Please design the knee of a toy robot's leg. Three 3.8 mm rods meet here in one plane: the thigh at 0°, the hip axle at 90° and the shin at 180°. Children should also be able to add rods at 45° and 135°, and run one through the centre, square to the plane.

Each rod's end face is 6.25 mm from the centre. Its waist, 2.86 mm across and 1.5 mm long, is centred 8.2 mm out. The rods snap in sideways by hand, with under 50 N.

The leg swings about the axle. When somebody holds the foot, the drive pulls with up to 8 N, square to the plane, on the thigh's far end, 37.5 mm from the centre. The mould can't have side-moving cores. 200,000 a year.

Five sockets at 45° steps cover half a circle and give the three leg rods and the two spare places. Acetal lets the arms spring and the rods turn.

The plate is 3.8 mm thick, as thick as the rods. Each socket is 5.25 mm deep, with two ribs that lock in the waist and a 3.32 mm throat. The throat's lips are only 0.2 mm deep, so they strip from an open-and-shut mould and can stand on both faces. Sloped faces lead the rod in. The centre hole is 4.05 mm, so a rod turns freely there.

The weak place is between hub and thigh socket, where an open cell leaves at least two 0.85 mm walls. With the foot held, the moment there is 8 × 33.5 = 268 N mm. Over a section modulus of 1.7 × 3.8² / 6 = 4.1 mm³ that is 65 MPa, about acetal's yield. The thigh may snap out past its lips first; both need testing.

The model, in CadQuery:

```python
"""Five-way."""

import math
import cadquery as cq

ROD = 3.8           # rod diameter
THICK = 3.8         # connector thickness
FLOOR = 6.25        # hub centre to the floor of a socket
DEPTH = 5.25        # socket depth
HALF = 2.9          # socket axis to the outside of its arms
THROAT = 3.32       # gap between the lips of the arms
LOCK_R = 0.8        # radius of the two locking ribs
LOCK_OFF = 2.18     # socket axis to the centre of a locking rib
BORE = 4.05         # hub hole
WALL = 0.85         # spokes and walls
TIP_R = 0.35        # rounding of arm tips and cells

SOCKET_STEP = 45            # between neighbouring sockets
LEAD_IN = 15                # slope of the faces that guide a rod into the throat
SEAT_PLAY = 0.04            # round a rod's flange
THROAT_GRIP = 0.04
SOCKETS = tuple(k * SOCKET_STEP for k in range(5))

REACH = FLOOR + DEPTH
LOCK_AT = ROD / 2 + SEAT_PLAY   # socket floor to the locking ribs: here lies a rod's neck, or the centre of a crosswise rod


def turned(shape, degrees):
    return shape.rotate((0, 0, 0), (0, 0, 1), degrees)


def socket_plan():
    """A socket seen along the hub, its floor at the origin: flange pocket, two locking ribs, throat."""
    side = lock = LOCK_AT
    length, gap = DEPTH + 1, THROAT / 2
    # Half the length of a locking rib, where it meets its arm.
    foot = math.sqrt(LOCK_R ** 2 - (LOCK_OFF - lock) ** 2)
    # Socket floor to the start of the throat.
    throat_at = 2 * lock + foot - gap
    return (
        cq.Workplane("XY")
        .moveTo(0, -side)
        .lineTo(lock - foot, -side)
        .threePointArc((lock, LOCK_R - LOCK_OFF), (lock + foot, -side))
        .lineTo(throat_at, -gap)
        .lineTo(length, -gap)
        .lineTo(length, gap)
        .lineTo(throat_at, gap)
        .lineTo(lock + foot, side)
        .threePointArc((lock, LOCK_OFF - LOCK_R), (lock - foot, side))
        .lineTo(0, side)
        .close()
        .extrude(THICK, both=True)
        .edges("|Z and <X")
        .fillet(TIP_R)
    )


def socket_grooves():
    """What shapes the arms to the rod: a round groove, its lips and their lead-ins. A small socket has full lips on both faces."""
    gap, out, r = THROAT / 2, THICK / 2 + 0.2, ROD / 2 - THROAT_GRIP
    lip = math.sqrt(r ** 2 - gap ** 2)
    mouth = gap + (out - lip) * math.tan(math.radians(LEAD_IN))
    start, end = LOCK_AT + LOCK_R, DEPTH + 1
    return (
        cq.Workplane("YZ", origin=(start, 0, 0))
        .moveTo(-gap, lip)
        .lineTo(-mouth, out)
        .lineTo(mouth, out)
        .lineTo(gap, lip)
        .threePointArc((r, 0), (gap, -lip))
        .lineTo(mouth, -out)
        .lineTo(-mouth, -out)
        .lineTo(-gap, -lip)
        .threePointArc((-r, 0), (-gap, lip))
        .close()
        .extrude(end - start)
    )


def cell_plan(left, right):
    """The opening between hub and socket floor; a spoke bounds it on each side that has a neighbour."""
    cell = (
        cq.Workplane("XY")
        .box(FLOOR - WALL, 2 * (HALF - WALL), 2 * THICK, centered=(False, True, True))
        .cut(cq.Workplane("XY").circle(HALF).extrude(2 * THICK, both=True))
    )
    for s, neighbour in ((1, left), (-1, right)):
        if neighbour:
            spoke = (
                cq.Workplane("XY")
                .box(4 * FLOOR, 2 * HALF, 4 * THICK)
                .translate((0, s * (HALF - WALL / 2), 0))
            )
            cell = cell.cut(turned(spoke, s * SOCKET_STEP / 2))
    return cell.edges("|Z").fillet(TIP_R)


# A flat connector on the XY plane with sockets at the given angles.
arm = cq.Workplane("XY").box(REACH, 2 * HALF, THICK, centered=(False, True, True))
part = arm
for a in SOCKETS[1:]:
    part = part.union(turned(arm, a))

socket = socket_plan().translate((FLOOR, 0, 0))
for a in SOCKETS:
    part = part.cut(turned(socket, a))

# arm tips, and the notches between neighbouring arms
notch = HALF / math.sin(math.radians(SOCKET_STEP / 2))


def is_rounded(edge):
    c = edge.Center()
    d = math.hypot(c.x, c.y)
    return d > REACH or abs(d - notch) < 1e-3


part = part.edges("|Z").filter(is_rounded).fillet(TIP_R)

grooves = socket_grooves().translate((FLOOR, 0, 0))
for a in SOCKETS:
    cell = cell_plan(a + SOCKET_STEP in SOCKETS, a - SOCKET_STEP in SOCKETS)
    part = part.cut(turned(cell, a)).cut(turned(grooves, a))

result = part.cut(cq.Workplane("XY").circle(BORE / 2).extrude(THICK, both=True))
```
